Each laser lane in a transmitter ends in a small holder that keeps an optical isolator and a fibre pigtail on the beam. There are four to a module, so 400,000 a year.

From the mounting face, along the beam:
- The face sits on a flat ground steel front with a 1.0 opening. The holder is slid sideways to peak power, then fixed there for good.
- Isolator: diameter 1.5, length 1.0.
- Pigtail: steel ferrule, diameter 1.5, 4.0 or 5.5 long, its tip about 1.6 from the face. A collar of diameter 1.8 starts 2.2 behind the tip on the short one and 3.7 on the long one. It is slid along the beam to best focus, then fixed for good.
- Lanes lie 2.4 apart, and neighbours must not touch while being aligned.

The joint must not shift between 0 and 70 °C.

Glue could creep at 70 °C, so both joints are laser welds to steel. All is round on one axis: I turn this from 304 stainless bar, bored from one end in one set-up, and grind the seat flat.

The outside is 2.2, which leaves 0.2 between neighbours for alignment. The bore is 1.55, so isolator and pigtail slide with 0.025 all round; a looser fit would let the weld pull the pigtail aside. That leaves a wall of 0.325, thin enough for a laser spot to go through.

A floor 0.4 thick, with a 1.0 hole for the beam, gives the isolator a stop and the seat its welding face. The isolator ends at 1.4, so the pigtail's tip at 1.6 keeps 0.2 for focusing. With a total length of 3.5 the sleeve still holds 1.9 of the pigtail. The short pigtail's collar starts at 3.8, so it stays 0.1 clear of the sleeve even when the tip is slid the full 0.2 forward. A 0.1 chamfer breaks the outer edge at the open end.

The model, in CadQuery:

```python
"""Pigtail sleeve."""

import cadquery as cq

APERTURE = 1.0
SLEEVE_D, SLEEVE_BORE, SLEEVE_L, SLEEVE_FLOOR = 2.2, 1.55, 3.5, 0.4

sleeve = (
    cq.Workplane("XY")
    .circle(SLEEVE_D / 2)
    .extrude(SLEEVE_L)
    .faces(">Z")
    .edges()
    .chamfer(0.1)
    .faces(">Z")
    .workplane()
    .cboreHole(APERTURE, SLEEVE_BORE, SLEEVE_L - SLEEVE_FLOOR)
)

result = sleeve
```
